Antennas must stand upright on the rear deck of a patrol robot, which slopes by 14.8 degrees; this part goes between deck and antenna. Take the point where the antenna's upright axis meets the deck's outer face as datum. The deck is 3.6 mm ABS with an upright 17 mm hole there. The antenna has a flat foot, 16.5 or 24 mm across, and an M12 stud 25 mm long. A rubber washer, 16 mm across and 1.2 mm thick when squeezed, lies under the foot. This part itself is bonded to the deck, which keeps the rain out of the hole. Inside the roof another piece, a steel washer and a nut need the stud down to 17.5 mm below the datum, and they clamp everything with about 800 N. It stands in rain and sun, and 360 a year are needed.

The part is a small wedge with a hole, at 360 a year and in a shape that may change, so I sinter it in PA12 and paint it against the sun. Turning would need a second, tilted set-up.

It is a 22 mm disc whose top is level, 4.8 mm above the datum. The underside is cut at 14.8 degrees, which leaves 1.9 mm at the thin edge. With the squeezed washer the antenna's foot stands 6 mm up, so the stud reaches 19 mm down, past the nut.

A 16.6 mm spigot fills the deck's hole and centres the seat. It ends 6 mm below the datum, just past the sloping skin on its low side. The stud gets a 12.3 mm bore. The clamping force presses the top with 800 N / 82 mm2 = 10 MPa under the rubber, which PA12 bears.

CAD program (CadQuery, mm):

```python
"""Antenna seat."""

from math import cos, radians, sin
import cadquery as cq

REAR_SLOPE = 14.8
SEAT_D, SEAT_HOLE, SEAT_RISE, SEAT_DROP, STUD_D = 22, 17, 6, 6, 12
ANTENNA_SEAL_SET = 1.2
SEAT_TOP = SEAT_RISE - ANTENNA_SEAL_SET
REAR_DECK = cq.Plane(
    origin=(0, 0, 0),
    xDir=(0, 1, 0),
    normal=(sin(radians(REAR_SLOPE)), 0, cos(radians(REAR_SLOPE))),
)


def make_antenna_seat():
    """Stands an antenna upright on the sloping deck."""
    below_deck = cq.Workplane(REAR_DECK).rect(3 * SEAT_D, 3 * SEAT_D).extrude(-SEAT_D)
    top = cq.Workplane("XY", origin=(0, 0, SEAT_TOP))
    spigot = top.circle(SEAT_HOLE / 2 - 0.2).extrude(-(SEAT_TOP + SEAT_DROP))
    return (
        top.circle(SEAT_D / 2)
        .extrude(-2 * SEAT_TOP)
        .cut(below_deck)
        .union(spigot)
        .faces(">Z")
        .workplane(origin=(0, 0, SEAT_TOP))
        .hole(STUD_D + 0.3)
    )


result = make_antenna_seat()
```
